Requirements for the pin of a sealed steering joint, measured from its ball's centre along its axis:

- The ball is 25 mm across and slides in a greased plastic lining.
- The pin leaves the housing through a 22 mm steel throat whose outer edge is at 9.2 mm. It must tilt 20° every way without touching.
- A knuckle arm, 16 to 18 mm thick, has its near face at 22 mm. Its hole tapers 1:6 from 14.7 mm there.
- An M10 x 1.5 lock nut, 10 mm high, draws the pin into the arm. The mechanic can reach only the nut's side, and must keep the pin from turning.
- The arm pushes a rubber cuff, 5 mm long, back along the pin. The cuff must stop there, with its face on the arm, while the pin turns in it.
- Load at the ball's centre: 3,000 N sideways, reversing, and 1,000 N along the axis.
- Yearly need: 60,000.

Bending decides the sections. At the arm's face the stud is 14.7 mm thick and sees 3,000 × 22 / 312 mm³ = 212 MPa. The 13 mm neck sees 181 MPa, and still tilts 23° before it meets the throat. Radii of 3 mm lead into the neck at both ends, against fatigue.

That calls for a quenched and tempered steel, 42CrMo4. The blank is cold headed with its socket and the thread is rolled, which wastes little steel. The neck is an undercut that heading can't form, so it is turned. Ball, neck, cylinder and cone are ground after hardening.

The cone is 12 mm long and the thread starts at 37 mm, 1 mm before the far face of the thinnest arm, so the nut lands on the arm before the thread runs out. A socket in the tip takes a 5 mm hexagon key. A 17 mm ridge stops the cuff, which rides on a plain 14.7 mm cylinder. The ball's pole is cut flat to leave a grease pocket.

The model, in FreeCAD:

```python
"""Ball stud."""

import FreeCAD as App
import Part
from FreeCAD import Vector
from math import cos, radians, sin, sqrt

BALL_D = 25
BALL_FLAT = -12  # the flat pole leaves a grease pocket
NECK_D, NECK_R, NECK_END = 13, 3, 13
RIDGE_D, RIDGE_END = 17, 16.6  # the ridge backs the boot's cuff, and keeps its face on the knuckle arm
LAND_START, CONE_START = 17.1, 22  # the knuckle arm pushes the cuff back onto this cylinder
CONE_END, CONE_D, TAPER = 34, 12.7, 1 / 6  # 1:6 cone, for a knuckle arm 16 to 18 thick whose hole opens at LAND_D
LAND_D = CONE_D + TAPER * (CONE_END - CONE_START)
STUD_THREAD, STUD_PITCH = 10, 1.5  # M10 x 1.5
RUN_OUT_D = STUD_THREAD - 0.65 * STUD_PITCH
SHOULDER_R, SHOULDER_END, THREAD_START, TIP, TIP_CHAMFER = 1.5, 36, 37, 54, 1
KEY_AF = 5.08
KEY_LEAD = 0.6
KEY_DEPTH = 5


def neck_points():
    """Where the neck's radius leaves the ball, where the straight neck starts and ends, and where the second radius meets the ridge."""
    centre_r, reach, ball_r = NECK_D / 2 + NECK_R, BALL_D / 2 + NECK_R, BALL_D / 2
    centre_z, neck_r = sqrt(reach**2 - centre_r**2), NECK_D / 2
    ridge_z = NECK_END + sqrt(NECK_R**2 - (centre_r - RIDGE_D / 2) ** 2)
    return (centre_r * ball_r / reach, centre_z * ball_r / reach), (neck_r, centre_z), (neck_r, NECK_END), (RIDGE_D / 2, ridge_z)


def shoulder_point(angle):
    """A point on the radius between cone and thread; at 0 degrees it meets the thread's run-out."""
    return RUN_OUT_D / 2 + SHOULDER_R * (1 - cos(radians(angle))), SHOULDER_END - SHOULDER_R * sin(radians(angle))


def key_hollow():
    """The socket's countersunk mouth and pointed floor."""
    r = KEY_AF / 2 - 0.1
    return [(r + KEY_LEAD, TIP), (r, TIP - KEY_LEAD), (r, TIP - KEY_DEPTH), (0, TIP - KEY_DEPTH - 1)]


def lines(*points):
    """Straight edges through (radius, height) points."""
    return Part.makePolygon([Vector(r, 0, z) for r, z in points]).Edges


def concave_arc(start, end, radius):
    """An upward arc between two (radius, height) points that bulges towards the axis."""
    a, b = Vector(start[0], 0, start[1]), Vector(end[0], 0, end[1])
    chord = b - a
    sagitta = radius - sqrt(radius**2 - chord.Length**2 / 4)
    inward = Vector(-chord.z, 0, chord.x).normalize()
    return Part.Arc(a, (a + b) * 0.5 + inward * sagitta, b).toShape()


def revolved(edges):
    """The solid that a closed profile sweeps around the Z axis."""
    return Part.Face(Part.Wire(edges)).revolve(Vector(0, 0, 0), Vector(0, 0, 1), 360)


pole = (sqrt(BALL_D**2 / 4 - BALL_FLAT**2), BALL_FLAT)
ball_end, neck_start, neck_end, ridge = neck_points()
shoulder, run_out = shoulder_point(60), shoulder_point(0)

ball_arc = Part.Arc(
    Vector(pole[0], 0, pole[1]),
    Vector(BALL_D / 2, 0, 0),
    Vector(ball_end[0], 0, ball_end[1]),
).toShape()

stud = revolved(
    [ball_arc, concave_arc(ball_end, neck_start, NECK_R)]
    + lines(neck_start, neck_end)
    + [concave_arc(neck_end, ridge, NECK_R)]
    + lines(
        ridge,
        (RIDGE_D / 2, RIDGE_END),
        (LAND_D / 2, LAND_START),
        (LAND_D / 2, CONE_START),
        (CONE_D / 2, CONE_END),
        shoulder,
    )
    + [concave_arc(shoulder, run_out, SHOULDER_R)]
    + lines(
        run_out,
        (RUN_OUT_D / 2, THREAD_START),
        (STUD_THREAD / 2, THREAD_START),
        (STUD_THREAD / 2, TIP - TIP_CHAMFER),
        (STUD_THREAD / 2 - TIP_CHAMFER, TIP),
        (0, TIP),
        (0, BALL_FLAT),
        pole,
    )
)

key_r = KEY_AF / 2 / cos(radians(30))
corners = [Vector(key_r * cos(radians(a)), key_r * sin(radians(a)), TIP) for a in range(0, 360, 60)]
key = Part.Face(Part.makePolygon(corners + corners[:1])).extrude(Vector(0, 0, -KEY_DEPTH))
hollow = revolved(lines((0, TIP), *key_hollow(), (0, TIP)))

result = stud.cut(key).cut(hollow)
Part.show(result)
```
